Two equal rails form the lever that moves a patient's trunk. They stand 392 mm apart between centres. Measure from the lever's turning axis.
- Each root sits in a socket, starts 48 mm from the axis and leaves it 27° backward of upright. One root is held by an M8 screw across it, 62 mm out; the other is welded.
- Cross members carry the harness guides. They lie 265 mm behind the axis, at heights of 618 and 1,163 mm.
- The drive gives 720 N m, and its brake 1,400 N m when a power cut catches the lever moving. A welded web stiffens the driven rail up to about 590 mm; above it 310 N m is left for the pair, or 600 N m under the brake.
- In a power cut a helper holds the lever at its top, about 1.3 m up, with 250 N.
- No sharp ends near patients. 80 rails a year.

The root points 27° back and the guides need an upright run, so each rail bends once between them. I give that bend a radius of 300 mm. It ends at 592 mm, just under the lower cross member.

The top needs a handhold, so the tube turns forward there on a radius of 76 mm and ends in a straight 60 mm. A helper can hook a hand round it, and the open end takes a plastic plug.

One tube with two bends does all this without joints. I choose 38 × 6 mm in S355, which welds well. Its section modulus is 4,206 mm³, so even one rail alone would carry the 310 N m at 74 MPa, and the brake's 600 N m at 143 MPa, well under the steel's 355 MPa. At the root, 720 N m would give 171 MPa beside a weld, and the brake's 1,400 N m 333 MPa, which is why the web is needed there.

The M8 hole goes into both rails, so left and right are the same piece.

The model, in build123d:

```python
"""Lever rail."""

import math
from build123d import *

LEVER_D = 38
LEVER_WALL = 6
LEVER_FOOT = 48
LEVER_SCREW_R = 62
LEVER_RAKE, LEVER_BACK, LEVER_BEND = 27, 265, 300  # the backward bow keeps the lever clear of the pad behind the patient's lower back when it leans fully forward
HOOK_FROM, HOOK_R, HOOK_L = 1240, 76, 60
DOWN = (Align.CENTER, Align.CENTER, Align.MAX)
X = Vector(1, 0, 0)
Z = Vector(0, 0, 1)


def sin(angle):
    return math.sin(math.radians(angle))


def cos(angle):
    return math.cos(math.radians(angle))


def at(x, y, z, way=Z):
    """A place on a face; way points out of the face."""
    return Location(Plane((x, y, z), z_dir=way))


def drill(d, depth, places):
    with Locations(*places):
        Cylinder(d / 2, depth, align=DOWN, mode=Mode.SUBTRACT)


LEVER_KNEE = LEVER_BACK / sin(LEVER_RAKE)  # from the axis to where the raked and the upright runs would meet
BEND_RUN = LEVER_BEND * math.tan(math.radians(LEVER_RAKE / 2))
UPRIGHT_FROM = LEVER_KNEE * cos(LEVER_RAKE) + BEND_RUN
HOOK_END = (LEVER_BACK - HOOK_R - HOOK_L, HOOK_FROM + HOOK_R)
RAKE = Vector(0, sin(LEVER_RAKE), cos(LEVER_RAKE))

with BuildPart() as rail:
    with BuildLine() as path:
        foot = Line(RAKE * LEVER_FOOT, RAKE * (LEVER_KNEE - BEND_RUN))
        bow = TangentArc(foot @ 1, (0, LEVER_BACK, UPRIGHT_FROM), tangent=RAKE)
        upright = Line(bow @ 1, (0, LEVER_BACK, HOOK_FROM))
        hook = TangentArc(upright @ 1, (0, LEVER_BACK - HOOK_R, HOOK_END[1]), tangent=Z)
        Line(hook @ 1, (0, *HOOK_END))
    with BuildSketch(Plane(foot @ 0, x_dir=X, z_dir=RAKE)):
        Circle(LEVER_D / 2)
        Circle(LEVER_D / 2 - LEVER_WALL, mode=Mode.SUBTRACT)
    sweep(path=path.wire())
    drill(8, LEVER_D, [at(*(RAKE * LEVER_SCREW_R + X * LEVER_D / 2), X)])

result = rail.part
```
